Four cranks drive the legs of a walking toy, one at each end of two cross shafts. Left and right pins must stand half a turn apart. Datum: shaft axis; z outward from the toy's middle plane, in mm.

- Shaft: steel hexagon, 3 across flats, one flat 0.4 deeper along its whole length, ending at z 17.2.
- Runs in a 5.6 bore in the gearbox wall, z 11.35 to 13.6. The boss round it is 8.8 across. End play 0.25.
- Passes a 13.8 hole in the body wall, z 14.3 to 15.5. A pull on the leg must not draw it out.
- Leg: eye from z 19 to 30.8, tapering from 4.48 to 4.25 and countersunk to 5 at z 19, on a throw of 4. A soft cap, bore 3.6 and 5.4 deep, goes on outside it.
- A held leg loads the pin with up to 15 N.
- No oil from the user.
- 240,000 a year.

The crank is its own bearing: a 5.4 mm journal runs in the gearbox wall, so no bush is needed. Acetal suits that and the leg's eye, since it slides dry.

One moulding serves both sides. The shaft's deeper flat faces square to the direction of the pin, so a crank turned over for the other side can only go on half a turn from its mate.

The disc is 12.8 mm across, to pass the body wall. Behind the wall a 15.6 mm flange, 1.8 mm wider than the hole, stops a pulled leg from drawing the crank off. The disc is hollow behind, with room for the gearbox boss, and a 7.2 mm shoulder sets the end play.

The leg pin tapers from 4.2 mm at the root to 4 mm. 15 N at the eye's outer end, 12 mm out, gives about 24 MPa at the root, which acetal carries if the root is rounded. A sharp corner can treble the stress there to some 70 MPa, past acetal's yield of about 65. So the root has a 0.3 mm radius, trimmed at the disc's edge: that brings the peak down to about 50 MPa, and the eye's countersink clears it. The pin runs on 5.4 mm for the cap and is cored at its tip.

The part in OpenSCAD (millimetres):

```openscad
// Crank.

$fn = 96;
eps = 0.01;

WALL = 1.2;
DRAFT = 1.0;
PIN = 4.0;  // leg pins, their running clearance, and the taper of pin and eye
PLAY = 0.25;
PIN_DRAFT = 0.55;
CAP_BORE_DEEP = 5.4;

THROW = 4.0;
LEG_IN = 19.0;
HUB_OUT = 30.8;
HEX = 3.0;  // the hexagon carries the torque; one flat lies deeper, so that gear and cranks fit one way only
HEX_KEY = 0.4;
TIGHT = 0.04;
SHAFT_LONG = 34.4;
JOURNAL = 5.4;
CRANK_PLAY = 0.25;
CRANK_D = 12.8;
CRANK_END = 11.6;
CRANK_RIM = 12.6;
CRANK_FACE = LEG_IN - PLAY;
FLANGE_D = 15.6;  // behind the torso's wall, so that a pull on a leg cannot draw the crank off
FLANGE_THICK = 1.2;
CASE_BOSS = 13.6;
PIN_ROOT = 0.3;  // the radius at the leg pin's root, which keeps the stress there below acetal's yield

end = HUB_OUT + PLAY + CAP_BORE_DEEP;

function polar(radius, angle) = radius * [cos(angle), sin(angle)];

// A round of diameter d at z0 that narrows toward z1.
module taper(d, z0, z1, draft = 0) {
    long = abs(z1 - z0);
    tip = d / 2 - long * tan(draft);
    translate([0, 0, min(z0, z1)])
        cylinder(h = long, r1 = z1 > z0 ? d / 2 : tip, r2 = z1 > z0 ? tip : d / 2);
}

// A peg with its lead-in.
module peg(length, d, lead = 0.3) {
    rotate_extrude()
        polygon([
            [0, -eps], [d / 2, -eps], [d / 2, length - lead],
            [d / 2 - lead, length], [0, length]
        ]);
}

// A leg pin: full size at end, drafted from root, with a radius at the root.
module journal(root, end, fillet) {
    long = end - root;
    foot = PIN / 2 + long * tan(PIN_DRAFT);
    centre = [foot - fillet * tan(PIN_DRAFT) + fillet / cos(PIN_DRAFT), fillet];
    steps = 16;
    translate([0, 0, root])
        rotate_extrude()
            polygon([
                [0, -eps],
                [centre.x, -eps],
                for (i = [0:steps]) centre + polar(fillet, 270 - (90 - PIN_DRAFT) * i / steps),
                [PIN / 2, long],
                [0, long]
            ]);
}

// The keyed hexagon. Its deeper flat faces +y, square to the crank pin, so that a crank turned over stands half a turn from its mate.
module shaft_section(less = 0) {
    key = HEX_KEY / sin(60);
    polygon([
        for (k = [0:5])
            polar((HEX - less) / sqrt(3), 60 * k)
                + (k == 1 ? polar(key, -60) : k == 2 ? polar(key, -120) : [0, 0])
    ]);
}

// The press fit for a crank shaft, with its lead-in.
module shaft_seat(mouth, floor, lead = 4.2, slope = 45) {
    translate([0, 0, mouth - eps])
        linear_extrude(floor - mouth + eps)
            shaft_section(TIGHT);
    taper(lead + 2 * eps * tan(slope), mouth - eps, mouth + (lead / 2 - 1) / tan(slope), slope);
}

difference() {
    union() {
        difference() {
            union() {
                intersection() {
                    union() {
                        taper(CRANK_D + 2, CRANK_RIM, CRANK_FACE);  // wide enough for the whole root radius
                        translate([THROW, 0, 0])
                            journal(CRANK_FACE, HUB_OUT + PLAY, PIN_ROOT);
                    }
                    taper(CRANK_D, CRANK_RIM, HUB_OUT + 1, DRAFT);  // trims disc and root radius to size
                }
                taper(FLANGE_D, CRANK_RIM, CRANK_RIM + FLANGE_THICK, DRAFT);
            }
            taper(CRANK_D - 2.4, CRANK_RIM - 0.1, CRANK_FACE - WALL, DRAFT);
        }
        taper(7.2, CRANK_FACE - 1, CASE_BOSS + CRANK_PLAY, DRAFT);  // shoulder
        taper(JOURNAL, CASE_BOSS + 1, CRANK_END);
        translate([THROW, 0, HUB_OUT + PLAY])
            peg(CAP_BORE_DEEP, PIN);
    }
    shaft_seat(CRANK_END, SHAFT_LONG / 2);
    translate([THROW, 0, 0])
        taper(1.6 + 2 * eps * tan(DRAFT), end + eps, end - 5, DRAFT);
}
```
